- Holds two plug pairs inside the elbow of a robot arm, where a fitter parts the wrist's wires through the open rear.
- Datum: the axis of a drive tube that runs to the rear, and the elbow's rear face. y is sideways, z is up.
- Fixing point: a lug flush with the rear face, with two M4 threads at y −79, z +11 and +23. It reaches from the mouth's wall in to y −71, and from z +3 to +31.
- A bearing plate lies on the same rear face. Its edge is at y −50.
- The drive tube spins, Ø45. Nothing may touch it.
- The elbow's mouth is round, 93 mm in radius.
- Plugs: a 12-way and a 14-way that snap into sheet, with cut-outs of 7.3 × 19.3 and 7.3 × 22.3 mm. They should face partly to the rear.
- Load: a hand's push and pull on the plugs.
- Dry, closed room. 1,500 a year.

Two snap-in plugs and two screws on one lug call for a single piece of bent sheet. I take 2 mm galvanised steel, cut by laser and bent once. It needs no paint in a dry room.

The foot is 34 mm wide. Its outer 15 mm, with both screws, lie on the lug; the other 19 mm reach past it toward the tube. Its edge then stands at y −52, 2 mm clear of the bearing plate. From there the leg bends 60° down and into the elbow. At a square bend the plugs would face straight down; at 60° they tip 30° toward the opening, where the fitter's hand comes in.

Inside the rear face the bearing plate is no longer beside it, so the leg widens to 43 mm and takes both cut-outs one behind the other, with 9.7 mm of sheet between them. Its nearest corner stays over 20 mm from the spinning tube. The bend's inner radius equals the sheet's thickness, and the first cut-out starts 17 mm beyond it, so bending does not distort it.

The model, in FreeCAD:

```python
"""Plug bracket, drawn from its foot.

x points down, from the brief's z = 0. y = 0 is the brief's y -69. z = 0 is the foot's rear side, and z points into the elbow.
"""

import math
import FreeCAD as App
import Part
from FreeCAD import Vector

CLEARANCE = {3: 3.4, 4: 4.5, 5: 5.5, 6: 6.6, 8: 9, 10: 11, 12: 13.5, 16: 18}


def leg_at(thick, angle):
    """Where sheet goes on after a bend that starts at x = 0 and has one thickness as its inner radius."""
    return App.Placement(Vector(0, 0, 0), App.Rotation(Vector(0, 1, 0), -angle), Vector(0, 0, 2 * thick))


SHELF_THICK = 2
SHELF_WIDE = 34
SHELF_BEND = 60
WRIST_PLUGS = {"wrist power": ("Micro-Fit 2x6", (21, 3), (7.3, 19.3)), "wrist signal": ("Micro-Fit 2x7", (38, 9), (7.3, 22.3))}
SHELF_SCREW_D = 4
SHELF_SCREW_SPOTS = [(-11, 10), (-23, 10)]


def outline(points):
    """A polygon; a third number rounds that corner."""
    corners = []
    for i, point in enumerate(points):
        p = Vector(point[0], point[1], 0)
        if len(point) < 3:
            corners.append((p,))
            continue
        radius = point[2]
        before, after = points[i - 1], points[(i + 1) % len(points)]
        a = (Vector(before[0], before[1], 0) - p).normalize()
        b = (Vector(after[0], after[1], 0) - p).normalize()
        half_angle = a.getAngle(b) / 2
        reach = radius / math.tan(half_angle)
        middle = (a + b).normalize() * (radius / math.sin(half_angle) - radius)
        corners.append((p + a * reach, p + middle, p + b * reach))

    edges = []
    for i, corner in enumerate(corners):
        if len(corner) == 3:
            edges.append(Part.Arc(*corner).toShape())
        edges.append(Part.LineSegment(corner[-1], corners[(i + 1) % len(corners)][0]).toShape())
    return Part.Face(Part.Wire(edges))


def plug_bracket_flats():
    half, t = SHELF_WIDE / 2, SHELF_THICK
    foot = outline([(0, half), (-30, half, 4), (-30, -half, 4), (0, -half)]).extrude(Vector(0, 0, t))
    for x, y in SHELF_SCREW_SPOTS:
        foot = foot.cut(Part.makeCylinder(CLEARANCE[SHELF_SCREW_D] / 2, t + 2, Vector(x, -y, -1)))
    leg = outline([(0, -half), (47, -half, 4), (47, 26, 4), (22, 26, 4), (13, half, 4), (0, half)]).extrude(Vector(0, 0, t))
    for _, (x, y), (long, wide) in WRIST_PLUGS.values():
        leg = leg.cut(Part.makeBox(long, wide, t + 2, Vector(x - long / 2, y - wide / 2, -1)))
    return foot, leg


(foot, leg), half, t = plug_bracket_flats(), SHELF_WIDE / 2, SHELF_THICK
profile = Part.makePolygon([Vector(0, -half, 0), Vector(0, half, 0), Vector(0, half, t), Vector(0, -half, t), Vector(0, -half, 0)])
bend = Part.Face(profile).revolve(Vector(0, 0, 2 * t), Vector(0, -1, 0), SHELF_BEND)
leg = leg.transformed(leg_at(t, SHELF_BEND).toMatrix())

result = foot.multiFuse([bend, leg]).removeSplitter()
Part.show(result)
```
